Twelve of these go into each servo motor, 240,000 a year, one on the front end of each stator tooth, to keep the coil off the steel at up to 250 V and about 105 °C. Measured from the motor's axis, the tooth is 11.5 wide from radius 42.3 to 52.6, with its yoke outside that and a 2.5 hole in the yoke at radius 55. The coil is 0.95 wire, wound under tension in four layers that build up 4 mm; paper 0.25 thick covers the tooth's sides. The rotor passes through a bore of radius 40.5, neighbouring teeth stand every 30 degrees, and the housing leaves 16 mm ahead of the core.

Wire under tension must turn round the tooth's end without touching steel or sliding off. A cap 3.5 thick, as wide as the tooth, lets the paper run on flush, and its top edges are rounded by 1 for the wire.

Two cheeks 9 high hold the layers, which reach 7.5. The inner cheek begins at radius 40.9, clear of the rotor's way. Both are 20.4 wide, which leaves about 1.5 between neighbours at the bore. Their top corners have a radius of 4.

A tapered peg, 4 long and 2.44 at its root, enters the hole in the yoke and places the piece until the coil traps it. PBT with 30% glass, in a flame-retardant grade, stays stiff at this heat. Injection moulding suits the number, and the walls have 1 degree of draft.

The model, in FreeCAD:

```python
"""Front insulator."""

from math import radians, tan

import FreeCAD as App
import Part
from FreeCAD import Vector

DRAFT = 1
STATOR_BORE = 81
TOOTH_W = 11.5
SHOE_AT = 42.3
YOKE_AT = 52.6
PEG_AT, PEG_D, PEG_L = 55, 2.5, 4
CAP_T, CHEEK_H, CHEEK_W = 3.5, 9, 20.4
COIL_BEND = 1


def drafted_block(x_min, x_max, width, height):
    """A block standing on z = 0, centred on y, its sides leaning in by DRAFT."""
    wires = []
    for z in (0, height):
        lean = z * tan(radians(DRAFT))
        x1, x2, y = x_min + lean, x_max - lean, width / 2 - lean
        wires.append(Part.makePolygon([
            Vector(x1, -y, z),
            Vector(x2, -y, z),
            Vector(x2, y, z),
            Vector(x1, y, z),
            Vector(x1, -y, z),
        ]))
    return Part.makeLoft(wires, True, True)


def top_side_edges(shape, z):
    """The edges along x at height z, on both sides of the part."""
    return [e for e in shape.Edges
            if e.CenterOfMass.z > z - 0.01 and abs(e.CenterOfMass.y) > 1]


cheeks = []
for inner, outer in ((STATOR_BORE / 2 + 0.4, SHOE_AT), (YOKE_AT, YOKE_AT + 2.4)):
    cheek = drafted_block(inner, outer, CHEEK_W, CHEEK_H)
    cheeks.append(cheek.makeFillet(4, top_side_edges(cheek, CHEEK_H)))

lean = CAP_T * tan(radians(DRAFT))
cap_x = SHOE_AT - 0.5
profile = Part.makePolygon([
    Vector(cap_x, -TOOTH_W / 2, 0),
    Vector(cap_x, TOOTH_W / 2, 0),
    Vector(cap_x, TOOTH_W / 2 - lean, CAP_T),
    Vector(cap_x, lean - TOOTH_W / 2, CAP_T),
    Vector(cap_x, -TOOTH_W / 2, 0),
])
cap = Part.Face(profile).extrude(Vector(YOKE_AT - SHOE_AT + 1, 0, 0))
cap = cap.makeFillet(COIL_BEND, top_side_edges(cap, CAP_T))

pad = drafted_block(PEG_AT - PEG_D, PEG_AT + PEG_D, 3 * PEG_D, 2)

peg = Part.makeCone(PEG_D / 2 - 0.1, PEG_D / 2 - 0.03, PEG_L, Vector(PEG_AT, 0, -PEG_L))
peg = peg.makeChamfer(0.3, [e for e in peg.Edges if e.CenterOfMass.z < -PEG_L + 0.01])

bobbin = cheeks[0].multiFuse([cheeks[1], cap, pad, peg]).removeSplitter()

result = bobbin
Part.show(result)
```
